- Carries the force of a 32 mm air cylinder to the load: 804 N pushing and 691 N pulling at 10 bar, with blows of about 6.5 kN (estimated) at the stops.
- Datum: the rod's tip.
- Customer's fitting: M10 x 1.25, 22 mm long, held against turning by a spanner.
- Bushing and seal: for a 12 mm f7 rod. Both go on over the tip; the seal's lip is 11.5 mm wide when free. With the rod in, the cover's nose begins at 34 mm; the tip moves out by 200.6 mm.
- Clamped on the inner end: a cushion ring from 256.1 to 279.6 mm, a piston to 299 mm, then a nut. Ring and piston have 9 mm bores. A 9 x 1.5 mm O-ring in the piston's front end seals on the rod.
- Nut: 9 mm pilot for its first 5.5 mm, then M8 x 1 up to 18 mm from the piston; it clamps with 4.4 kN.
- Unoiled air; 20,000 a year.

A seal that runs dry of oil needs a hard, fine surface. C45 bar is sold ground to f7, hard chromed and polished, so the 12 mm running length is left as bought and only the ends are turned.

At the tip the M10 x 1.25 thread has 19.5 mm of its 22 mm threaded, with an undercut behind it. In a blow its 8.2 mm core carries 6,500 / 52.8 = 123 MPa. Two flats, 10 mm across and 6 mm long, end at 28 mm and so stay 6 mm outside the nose. Cut into the full 12 mm, they would end in a square, sharp step 1 mm high, which could catch and cut the seal's lip as it goes on over the tip. So the rod is turned down to 11 mm as far as the flats reach. The lip passes them with 0.25 mm to spare all round and first touches the rod on the entry cone behind them, which ends at 29.2 mm, 4.8 mm outside the nose. The price is narrower flats for the spanner: 4.6 mm wide instead of 6.6 mm, where a 10 mm hexagon has 5.8 mm.

At 256.1 mm the rod steps down to 8.97 mm, which makes a 1.5 mm shoulder for the stack to push on. The seat runs 1.8 mm past the piston to centre the nut.

The M8 x 1 thread takes the blow when the piston stops at the front. It has no undercut, so its full 39 mm² works: with the clamping force and a whole blow on top, it carries 10,900 / 39 = 280 MPa. The rod ends at 316.5 mm, 0.5 mm inside the nut's thread.

The model, in build123d:

```python
"""Piston rod."""

from build123d import *

STROKE = 200
TRAVEL = STROKE + 0.6  # the tight tie rods shorten the tube by 0.2, which leaves the stroke within 0 to +1
BODY_L = 84 + STROKE
LEAD = 0.5  # lead-in chamfers
SEAL_LEAD_L, SEAL_LEAD_R = 1.2, 0.5  # entry cones that a seal passes
COVER_L = 27
SPIGOT_L = 5
SPIGOT_END = COVER_L + SPIGOT_L
TUBE_L = BODY_L - 2 * COVER_L
PISTON_L = TUBE_L - TRAVEL - 2 * SPIGOT_L
STEM_D = 9  # the rod's seat for cushion ring, piston and cushion nut
RING_L = 23.5
CUSHION_NUT_THREAD_TO = 18
ROD_D, STEM_PLAY = 12, 0.03  # piston-rod bar, sold ground to f7, hard chromed and polished
ROD_REACH = 47  # front face to tip, retracted
ROD_M = 10
ROD_END_L = 22
ROD_THREAD_L = 19.5
ROD_RELIEF_D = 8.2
FLATS_AF = 10
FLATS_L = 6
FLATS_END = ROD_END_L + FLATS_L  # up to here the rod is thinner than the seal's free lip, which so clears the flats
STEM_M = 8
STEM_THREAD_L = 12.5
STEM_RUN_OUT = 2
THREAD_LEAD = 1
PISTON_ON_ROD = ROD_REACH + SPIGOT_END + TRAVEL
ROD_SHOULDER = PISTON_ON_ROD - RING_L
ROD_L = PISTON_ON_ROD + PISTON_L + CUSHION_NUT_THREAD_TO - LEAD
UP = (Align.CENTER, Align.CENTER, Align.MIN)


def half_section(points, plane=Plane.XZ):
    """The closed outline (radius, height) of a round piece or hole."""
    with BuildSketch(plane, mode=Mode.PRIVATE) as section:
        with BuildLine():
            Polyline(*points, close=True)
        make_face()
    return section.sketch


shaft, stem, stem_end = ROD_D / 2, (STEM_D - STEM_PLAY) / 2, ROD_L - STEM_THREAD_L - STEM_RUN_OUT
section = half_section([
    (0, 0), (ROD_M / 2 - THREAD_LEAD, 0), (ROD_M / 2, THREAD_LEAD), (ROD_M / 2, ROD_THREAD_L),
    (ROD_RELIEF_D / 2, ROD_THREAD_L), (ROD_RELIEF_D / 2, ROD_END_L),
    (shaft - SEAL_LEAD_R, ROD_END_L), (shaft - SEAL_LEAD_R, FLATS_END), (shaft, FLATS_END + SEAL_LEAD_L), (shaft, ROD_SHOULDER),
    (stem, ROD_SHOULDER), (stem, stem_end - SEAL_LEAD_L), (STEM_M / 2, stem_end),
    (STEM_M / 2, ROD_L - THREAD_LEAD), (STEM_M / 2 - THREAD_LEAD, ROD_L), (0, ROD_L)])
with BuildPart() as rod:
    revolve(section)
    with Locations((0, 0, ROD_END_L)), GridLocations(FLATS_AF + ROD_D, 0, 2, 1):
        Box(ROD_D, ROD_D, FLATS_L, align=UP, mode=Mode.SUBTRACT)

result = rod.part
```
